A wall-climbing robot needs a transverse frame between neighbouring fans, in the 21 mm left between their clamps, to tie two side rails whose inner faces stand 257 mm apart. Heights count from the floor plate: wheel brackets outside the rails are held by M3 screws that arrive at 25.5 and 42.5 mm, their feet bear on the rails up to 47.5 mm, and each rail, of 1.5 mm sheet, has a locating slot of 5.2 × 8.2 mm, upright, at 34 mm; floor screws come up 43 and 108 mm from the centre, the shell's deck is screwed down at 102.5 mm height, 43 mm from the centre, and the rails' feet, 3 mm high with the nuts on them, begin 115 mm out. Each end takes 138 N and a moment of 16 N·m from the wheels, cables must pass through, the shell leaves 80 mm of height at the rails, and 120 are needed a year.

The moment, not the force, sets the ends. With the bracket tipping about its upper edge, the lower screw pulls 16,100 × 22 / (22² + 5²) = 0.7 kN, so every screw gets 9 mm of M3 thread. That thread is drilled 10.5 mm deep, hence end posts 13 mm wide and a lower chord that rises from 8 to 14 mm at the outer floor screws.

A flat piece does all this: 6061 plate, 5 mm thick, laser-cut, with the edge holes drilled and tapped in a jig. 5 mm leaves 1 mm of metal beside an M3 thread.

Between the posts the plate mainly has to carry 16 N·m as a couple between two chords, 94 mm apart in the middle and about 70 mm at the end posts, so about 170 to 230 N each. So three large windows take out weight and let cables through. Tabs 8 mm wide and 1.3 mm long drop into the rails' slots and set the height before any screw is in. The underside steps up 4 mm over the rails' feet.

CAD program (FreeCAD, mm):

```python
"""Cross member, drawn lying flat: x runs across the robot, y is the height, and the floor plate's top is at y = 25.5."""

import FreeCAD as App
import Part
from FreeCAD import Vector

SIDES = (-1, 1)  # left, right
TAP_DRILL = {2.5: 2.05, 3: 2.5, 4: 3.3, 5: 4.2, 6: 5}
PITCH = {2.5: 0.45, 3: 0.5, 4: 0.7, 5: 0.8, 6: 1}
FLOOR_Z = 24
SHEET = 1.5
FLOOR_TOP = FLOOR_Z + SHEET
RAIL_Y = 130
RAIL_IN = 115
CROSS_T, CROSS_TOP, CROSS_END_TOP, CROSS_CHORD, CROSS_POST = 5, 128, 102, 8, 13
CROSS_FOOT_Y = 108
TAB_W = 8
TAB_L = 1.3
DECK_SCREW_Y = 43
PIVOT_Z = 62
BRACKET_SCREW_Z = (-11, 6)


def bores(d, depth, mouths, way):
    """Cylinders that run from each mouth along way."""
    return [Part.makeCylinder(d / 2, depth, Vector(*at), Vector(*way)) for at in mouths]


def drilled_depth(size, depth):
    return depth + 3 * PITCH[size]


def tapped(size, depth, mouths, way):
    """Blind threads, drilled three pitches deeper."""
    return bores(size, depth, mouths, way) + bores(TAP_DRILL[size], drilled_depth(size, depth), mouths, way)


def prism(points):
    """A closed polygon, as thick as the member."""
    corners = [Vector(x, y, -CROSS_T / 2) for x, y in points]
    return Part.Face(Part.makePolygon(corners + corners[:1])).extrude(Vector(0, 0, CROSS_T))


def rounded(solid, radius):
    """The solid with its upright edges filleted."""
    return solid.makeFillet(radius, [e for e in solid.Edges if e.BoundBox.ZLength > CROSS_T / 2])


TAB_Z = PIVOT_Z + sum(BRACKET_SCREW_Z) / 2
CROSS_HALF, CROSS_THREAD = RAIL_Y - SHEET, 9
CROSS_TAPS = [  # mouths and the way in, in the member's own plane
    ([(s * DECK_SCREW_Y, CROSS_TOP, 0) for s in SIDES], (0, -1, 0)),
    ([(s * y, FLOOR_TOP, 0) for s in SIDES for y in (DECK_SCREW_Y, CROSS_FOOT_Y)], (0, 1, 0)),
    *(([(s * CROSS_HALF, PIVOT_Z + z, 0) for z in BRACKET_SCREW_Z], (-s, 0, 0)) for s in SIDES),
]


def cross_member_plate():
    shoulder, notch, low = DECK_SCREW_Y + 7, FLOOR_TOP + 4, FLOOR_TOP + CROSS_CHORD
    half = [(RAIL_IN - 1, FLOOR_TOP), (RAIL_IN - 1, notch), (CROSS_HALF, notch), (CROSS_HALF, CROSS_END_TOP), (shoulder, CROSS_TOP)]
    post, end = DECK_SCREW_Y + CROSS_CHORD / 2, CROSS_HALF - CROSS_POST
    window = [(post, low), (CROSS_FOOT_Y - 15, low), (CROSS_FOOT_Y - 7, low + 6), (end, low + 6), (end, CROSS_END_TOP - 4), (post, CROSS_TOP - CROSS_CHORD)]
    plate = prism(half + [(-y, z) for y, z in reversed(half)])
    for s in SIDES:
        corner = Vector(s * CROSS_HALF - TAB_L, TAB_Z - TAB_W / 2, -CROSS_T / 2)
        plate = plate.fuse(Part.makeBox(2 * TAB_L, TAB_W, CROSS_T, corner)).removeSplitter()
        plate = plate.cut(rounded(prism([(s * y, z) for y, z in window][::s]), 5))
    inner = post - CROSS_CHORD
    middle = Part.makeBox(2 * inner, CROSS_TOP - FLOOR_TOP - 2 * CROSS_CHORD, CROSS_T, Vector(-inner, low, -CROSS_T / 2))
    return plate.cut(rounded(middle, 8))


member = cross_member_plate()
for mouths, way in CROSS_TAPS:
    for bore in tapped(3, CROSS_THREAD, mouths, way):
        member = member.cut(bore)

result = member
Part.show(result)
```
